A dry slip clutch limits the pull of a 3,000 kg chain hoist. We need its friction lining; one sits on each side of a steel clutch plate.

- Clutch plate: 90 mm across, with a 40.3 mm hole; a 40 mm sleeve runs through it.
- Each lining rubs on a flat steel face 88 mm across.
- A spring presses the stack together with 1,220 N.
- The two linings together must slip at 33.3 N m, and hold the 23 N m of the rated load without slipping.
- In an overload the motor goes on turning at 1,400 rpm while the plate's partners stand still.
- The pressing parts can follow 2 mm of wear, both linings together. The lining must not be worn through by then.
- No screw or rivet head may ever reach the steel faces.
- 6,000 a year.

Force and torque are given, so the lining's mean radius decides what friction is needed.

The ring is 88 mm outside, as far as the steel faces reach, and 50 mm inside. Its mean friction radius is 35 mm, so the friction must be 33.3 / (2 x 1,220 x 0.035) = 0.39. Lining nearer to the sleeve would only move the force to a shorter lever: with a 42 mm hole the radius drops to 34 mm. The pressure is low, 1,220 N on about 4,100 mm², or 0.3 MPa.

While it slips, the clutch turns 33.3 x 147 = 4.9 kW into heat. A phenolic friction compound chars rather than melts, so it suits short slips of that kind. Its friction varies, so the slip torque must be set and tested on each clutch.

The lining is 3 mm thick. If both wear equally, 1 mm each, 2 mm remain when the pressing parts have used up their travel.

It is a plain ring without holes, pressed hot in a shut mould and bonded to the plate, so no metal can come through to the steel faces.

The model, in FreeCAD:

```python
"""Clutch lining."""

import FreeCAD as App
import Part
from FreeCAD import Vector

CLUTCH_D = 88
LINING_T = 3
CLUTCH_LINING_BORE = 50


outside = CLUTCH_D
inside = CLUTCH_LINING_BORE
thick = LINING_T

lining = Part.makeCylinder(outside / 2, thick)
bore = Part.makeCylinder(inside / 2, thick)

result = lining.cut(bore)
Part.show(result)
```
